A bottle-top pump is held on the neck by a free-turning screw collar, and this piece gives the collar something to pull on. With heights taken from the glass rim, the pump's valve block bears on the rim and offers an M35 x 1.5 spigot, threaded up to 6.8 mm, below a shoulder at 9.3 mm; the collar's lip, 3 mm thick with a 39 mm hole, must turn under that shoulder, and a 3 mm locking pin stands parallel to the axis in the spigot's edge, 16.8 mm out. The piece goes in from below through the collar's 45 x 4 mm thread, must stay off the rim, and takes about 170 N (1.5 N m over a 9 mm friction arm) among acid and solvent vapours and in steam at 121 °C. Yearly need: 8,000.

The collar needs a flange to pull on that can be fitted after it, so this is a flanged nut. It screws up against the block's shoulder, which fixes the room for the lip at 3.3 mm, 0.3 mm more than the lip. The 42 mm flange overlaps the lip by 1.4 mm all round, and 170 N on 183 mm² is 0.9 N/mm². The 38.6 mm journal leaves the collar 0.4 mm of play.

The lower face stops 0.2 mm above the rim, so the block alone bears on the glass.

Tightening the collar drags the ring in the direction that unscrews it. A groove for the pin therefore runs the length of the bore, with 1 mm of wall left outside it in the journal. Two notches, 4 mm wide, take a face spanner.

PFA resists the vapours and, unlike PTFE, can be injection moulded. The thread is cut afterwards because it crosses the pin's groove. Where the thread starts is left to chance, so the seated ring's groove could miss a hole drilled beforehand in the block by up to half a turn. Backing off to find it could lower the ring by up to 1.5 mm, and only 0.2 mm is free above the rim. Timing both threads would not surely cure this: an error of 0.05 mm in height turns the seated groove by 12°, which is 3.5 mm at the pin. Instead, the block's hole, 2.8 mm wide for a press fit and 15 mm deep, is drilled from below only once the collar is on and the ring seated; at any angle it clears the block's other bores. The drill needs the groove to itself, so its jig is keyed in the two spanner notches, a quarter turn away, and keeps the ring from turning. The chips are cleared out before the pin goes in, and from then on ring and block stay a pair. The block's designer is asked to leave this hole out of the block's own machining.

The model, in CadQuery:

```python
"""Neck ring. The block's flange, screwed on through the collar and pinned: by it the collar draws the block onto the rim.

Its origin lies on the axis in the lower face, 0.2 mm above the rim. RIM_Z, COLLAR_TOP, HOUSING_Z and NECK_RING_Z are heights above the bench.
"""

from math import radians, tan
import cadquery as cq

DRAFT = 0.6  # degrees
SLOPE = tan(radians(DRAFT))
RIM_Z = 223
COLLAR_TOP = 232
HOUSING_Z = 232.3
COLLAR_LIP = 3
NECK_RING_D, NECK_RING_Z, JOURNAL_D = 42, RIM_Z + 0.2, 38.6  # clear of the rim, so that the block bears
PIN_D = 3
PIN_Y = 16.8
RING_NOTCH_H = 1.5
SPIGOT_D = 35
NOTCH_W = 4

bore = SPIGOT_D

flange, h = COLLAR_TOP - COLLAR_LIP - NECK_RING_Z, HOUSING_Z - NECK_RING_Z
ring = (
    cq.Workplane("XZ")
    .polyline(
        [
            (bore / 2, 0),
            (NECK_RING_D / 2, 0),
            (NECK_RING_D / 2 - flange * SLOPE, flange),
            (JOURNAL_D / 2, flange),
            (JOURNAL_D / 2 - 0.05, h),
            (bore / 2, h),
        ]
    )
    .close()
    .revolve(360, (0, 0, 0), (0, 1, 0))
)
notch = cq.Workplane("XY").box(NECK_RING_D, NOTCH_W, RING_NOTCH_H, centered=(True, True, False))
ring = ring.cut(notch)  # for a face spanner, and the jig that guides the pin's drill
pin = cq.Workplane("XY").center(0, PIN_Y).circle(PIN_D / 2).extrude(h)
ring = ring.cut(pin)  # the block's hole is drilled through this groove once the ring is seated

result = ring
```
